In a greased busway switch, 3,000 a year, a toggle spring throws this lever 38° to either side of dead centre about a welded 16 mm hub. With angles counter-clockwise from above, 0° to the right and the lever at dead centre, it carries the spring's 12 mm pin at 22 mm/90° and three welded 8 mm horns at 34 mm/−58°, −122° and −160°, and a fixed 8 mm post at 21 mm/270° must end its swing both ways. It drives the contacts' 8 mm rod from 49.4 mm/−21.4° (OFF, lever 38° clockwise) to 46.7 mm/9.9° (ON) and back, touching it only from 7° past dead centre; at OFF a 6.7 mm wide pawl tooth at 180° enters 5 mm inside a 42 mm radius, and is kept out elsewhere; with welded contacts 338 N on a horn, helped by the spring, puts up to 230 N on the rod.

All the lever's jobs lie in one plane, so it is a flat plate, laser-cut with its fork, stop and notch in one contour. It is 4 mm S355 steel, which is strong and takes the welded hub, pin and horns well, and is zinc-plated afterwards.

The fork gives the late strike. The lever turns 76 degrees while the rod's bearing changes by 31, so the mouth lets the rod's centre move through 45 degrees before a prong meets it. Each prong is 6.2 mm wide. With welded contacts it bends at about 230 x 9 / (4 x 6.2² / 6) = 81 MPa.

A curved slot 9.2 mm wide runs over the fixed post, and its two ends are the stops.

The rim has a 42 mm radius wherever the pawl can meet it between OFF and ON. Its one notch, 9 mm wide and 5 mm deep, faces the pawl at OFF. The weld holes are 0.2 mm larger than their pins.

The model, in CadQuery:

```python
"""Rocker. As it lies at dead centre. Its fork is wider than the bail's rod by the lost motion."""

from math import atan2, cos, degrees, dist, radians, sin
import cadquery as cq

PIVOT_X = -68.5
PLAY, FLOAT = 0.2, 0.6                      # of a pin in a cut hole; between bent or welded pieces
LEVER_T = 4
ROCKER_AT = (PIVOT_X, 60)
ROCKER_THROW = 38
ROCKER_R = 42
ROCKER_HUB, ROCKER_STOP, ROCKER_REACH, ROCKER_PRONG = (16, 18), 21, 53, 6.5
HORN_D = 8
HORN_AT = 34
HORNS = (-58, -122, -160)                   # closing, opening; the third bars the cover if the switch is ON and the handle OFF
NOTCH, NOTCH_AT = (5, 9), 180 + ROCKER_THROW
CRANK = 22
STRUT_EYE = 9
POST_D, POST_FOOT = 8, 12
BAIL_Y, BAIL_THROW = 55, 30
HEAD_ARM = 26
ROD_D = 8


def polar(r, angle):
    return r * cos(radians(angle)), r * sin(radians(angle))


def sector(r, start, end, inner=0):
    """A slice of a disc or ring."""
    middle = (start + end) / 2
    piece = (
        cq.Workplane("XY")
        .moveTo(*polar(inner, start))
        .lineTo(*polar(r, start))
        .threePointArc(polar(r, middle), polar(r, end))
        .lineTo(*polar(inner, end))
    )
    if inner:
        piece = piece.threePointArc(polar(inner, middle), polar(inner, start))
    return piece.close()


def bearing(origin, point):
    return degrees(atan2(point[1] - origin[1], point[0] - origin[0]))


def arc_slot(r, middle, swing, pin):
    """For a fixed pin that it passes freely and meets at either end of a swing."""
    swing -= degrees(FLOAT / r)
    start, end = middle - swing, middle + swing
    inner, outer = r - pin / 2 - FLOAT, r + pin / 2 + FLOAT
    return (
        cq.Workplane("XY")
        .moveTo(*polar(inner, start))
        .threePointArc(polar(inner, middle), polar(inner, end))
        .tangentArcPoint(polar(outer, end), relative=False)
        .threePointArc(polar(outer, middle), polar(outer, start))
        .tangentArcPoint(polar(inner, start), relative=False)
        .close()
    )


def on_bail(arm, angle):
    x, y = polar(arm, angle)
    return x, BAIL_Y + y


head_rod = [on_bail(HEAD_ARM, 180 + turn) for turn in (BAIL_THROW, -BAIL_THROW)]

closing, opening = bearing(ROCKER_AT, head_rod[1]) - ROCKER_THROW, bearing(ROCKER_AT, head_rod[0]) + ROCKER_THROW
mouth = sector(2 * ROCKER_REACH, closing, opening, dist(ROCKER_AT, (0, BAIL_Y)) - HEAD_ARM - 1)
notch = (
    cq.Workplane("XY")
    .transformed(rotate=(0, 0, NOTCH_AT))
    .moveTo(ROCKER_R, 0)
    .rect(2 * NOTCH[0], NOTCH[1])
    .extrude(LEVER_T)
)

rocker = (
    sector(ROCKER_REACH, closing, opening)
    .offset2D(ROD_D / 2 + ROCKER_PRONG)
    .extrude(LEVER_T)
    .intersect(cq.Workplane("XY").circle(ROCKER_REACH).extrude(LEVER_T))
    .union(sector(ROCKER_R, NOTCH_AT - 2 * ROCKER_THROW - 8, closing + 360).extrude(LEVER_T))   # the pawl rides on this rim
    .union(
        cq.Workplane("XY")
        .moveTo(0, CRANK / 2)
        .slot2D(CRANK + 2 * (STRUT_EYE + 1), 2 * (STRUT_EYE + 1), 90)
        .extrude(LEVER_T)
    )
    .union(cq.Workplane("XY").circle(ROCKER_HUB[0]).extrude(LEVER_T))
    .cut(mouth.offset2D((ROD_D + FLOAT) / 2).extrude(LEVER_T))
    .cut(arc_slot(ROCKER_STOP, 270, ROCKER_THROW, POST_D).extrude(LEVER_T))
    .cut(notch)     # for the pawl
)
for places, d in (([(0, 0)], ROCKER_HUB[0]), ([polar(HORN_AT, angle) for angle in HORNS], HORN_D), ([(0, CRANK)], POST_FOOT)):
    rocker = rocker.cut(cq.Workplane("XY").pushPoints(places).circle((d + PLAY) / 2).extrude(LEVER_T))

result = rocker
```
